Under a jib's trolley hangs a swivel that lets the whole lifting frame turn; this is its upper, non-turning half. Heights are from the seat of its 51103 thrust bearing (17 × 30 × 9 mm). Above, a 30 mm square link hangs in it on a horizontal M12 bolt at 51 mm, reaches 15 mm below the bolt and sways a few degrees. The bolt has 50 mm of plain shank. Below, the turning half has a 36 mm top face at −12 mm, and its 17 mm neck rises through the bearing to an M16 castle nut of 24 mm across flats, ending at 32 mm. A socket must reach that nut from above. The pull is 3.7 kN in normal work and 5.9 kN if the frame snags. We build 150 a year for indoor use.

This piece holds up everything below it, so I take 42CrMo4 and turn it from bar: most of its surfaces are round about the swivel axis.

It is 56 mm in diameter and 78 mm long. The bottom tapers to 36 mm to match the turning half, with 1 mm between them. An 11 mm floor carries the bearing in a 29.98 mm bore, and a 17.2 mm hole passes the neck.

Above the bearing, a 34 mm bore admits the socket, and a 31 mm slot takes the link with 0.5 mm a side. Two flats bring the cheeks to 50 mm across, so the bolt's plain shank bears in both. The reamed hole is 12.2 mm.

Each cheek is at least 8 mm thick at the bolt. At 5.9 kN the bearing pressure is 5,900 / (2 × 12 × 8) = 31 MPa.

The part in CadQuery (millimetres):

```python
"""Swivel yoke; z = 0 is its bottom face, 11 mm below the bearing's seat."""

import cadquery as cq

BEARING_GRIP = 0.02
HANGER_PIN = 12
PIN_PLAY = 0.2
YOKE_D, YOKE_AF, YOKE_L, YOKE_PIN_Z, YOKE_FLOOR, YOKE_SLOT, WAIST_D = 56, 50, 78, 62, 20, 31, 36
YOKE_CONE = 16
YOKE_EDGE = 8
YOKE_FLAT = 15
THRUST_BORE = 17
THRUST_OD = 30
THRUST_Z = 11
SPANNER_D = 34
UP = (True, True, False)


def disc(d, z0, z1):
    return cq.Workplane("XY", origin=(0, 0, z0)).circle(d / 2).extrude(z1 - z0)


r, waist = YOKE_D / 2, WAIST_D / 2
body = (
    cq.Workplane("XZ")
    .polyline([(0, 0), (waist, 0), (r, YOKE_CONE), (r, YOKE_L - YOKE_EDGE), (r - YOKE_EDGE, YOKE_L), (0, YOKE_L)])
    .close()
    .revolve(360, (0, 0, 0), (0, 1, 0))
    .cut(disc(THRUST_BORE + 0.2, 0, YOKE_L))
    .cut(disc(THRUST_OD - BEARING_GRIP, THRUST_Z, YOKE_L))
    .cut(disc(SPANNER_D, YOKE_FLOOR, YOKE_L))  # a socket reaches the castle nut
)

slot = cq.Workplane("XY", origin=(0, 0, YOKE_FLOOR)).box(YOKE_SLOT, YOKE_D, YOKE_L, centered=UP)
flats = (
    cq.Workplane("XY", origin=(0, 0, YOKE_PIN_Z - YOKE_FLAT))
    .pushPoints([(side * (YOKE_AF + YOKE_D) / 2, 0) for side in (1, -1)])
    .box(YOKE_D, YOKE_D, YOKE_L, centered=UP)
)
body = body.cut(slot).cut(flats)

pin_d = HANGER_PIN + PIN_PLAY
result = (
    body.copyWorkplane(cq.Workplane("YZ", origin=(YOKE_AF / 2, 0, 0)))
    .pushPoints([(0, YOKE_PIN_Z)])
    .cskHole(pin_d, pin_d + 1, 90)
)
```
